- What it does: lets two or three fingertips lift the loose lid of a hot cleaning bath.
- Datum: a round, flat ledge in the lid, usable from 63 to 76 mm diameter. Inside it a dish of 60 mm diameter sinks 11 mm.
- The lid is 0.6 mm stainless steel.
- The lid's top face lies 12 mm above the ledge; the grip must stay below it.
- Load: 3 N, the weight of the lid.
- Steam, detergent and wet fingers, up to 80 °C.
- No sharp edges, and no pocket that cannot be wiped.
- Quantity: 3,000 a year.

A strap straight across the dish, with a plastic knob on it, is the simplest hold that keeps the fingers off hot steel. The strap is blanked from 0.8 mm stainless 304, the lid's own steel, so it can be spot welded and will not corrode against it.

At 74 mm long it rests about 6 mm on the ledge at each end, enough for a weld. At 18 mm wide it leaves 21 mm of open dish on either side. The knob reaches over 6 mm of that, and 15 mm is left for the fingers.

The flat strip is strong enough: 3 N in the middle of a 62 mm span gives 46 N mm, or 24 MPa. The 11 mm beneath it leave room to wipe. Tumbling and polishing take off the edge before the knob's stud is welded on.

Without the knob, the grip would burn the hand. The strap is bare steel on a lid that nears 80 °C, and fingertips hooked under it would touch the dish as well. Bare metal burns skin in about ten seconds from 55 °C and in one second from about 70 °C, so the strap can be 25 °C too hot to hold. The knob is of phenolic plastic, as on saucepan lids, 30 mm in diameter and 10 mm high, with rounded edges. IEC 60335-1 lets a plastic knob that is held briefly run 60 °C above the room, but a metal one only 35 °C: in a room at 20 °C that is 80 °C against 55 °C.

The fingers take the knob by its rim from the strap's two open sides, where the dish lies about 9 mm below it. Over the strap a fingertip could still touch steel, so the instructions show this hold. The knob's top ends 10.8 mm above the ledge, 1.2 mm below the lid's face. On a strap with a 2 mm crown it would stand 0.8 mm above that face, so the strap is flat.

An M4 weld stud, 6 mm long, stands in the middle of the strap, and the knob screws onto it from above by a blind brass insert. A screw from below could not be driven, as the dish leaves only 11 mm under the strap once it is welded in. A recess in the knob's foot, 7 mm wide and 1 mm deep, clears the stud's flange. Thread lock keeps the knob from turning off, and a thin ring of silicone sealant closes the joint against dirt.

The part in OpenSCAD (millimetres):

```openscad
// Lid grip. A flat strap across the dish, with a weld stud for the plastic knob.

$fn = 96;

grip_size = [74, 18];
grip_r = 5;
grip_t = 0.8;
stud_d = 4;             // M4, thread drawn plain
stud_l = 6;             // with its flange
flange_d = 5.5;
flange_t = 0.8;
eps = 0.01;

module plate(size, radius, thickness) {
    linear_extrude(thickness)
        offset(r = radius)
            square([size[0] - 2 * radius, size[1] - 2 * radius], center = true);
}

// Weld stud on z = 0, its foot runs on eps below
module stud() {
    translate([0, 0, -eps]) {
        cylinder(h = flange_t + eps, d = flange_d);
        cylinder(h = stud_l + eps, d = stud_d);
    }
}

union() {
    plate(grip_size, grip_r, grip_t);
    translate([0, 0, grip_t]) stud();
}
```
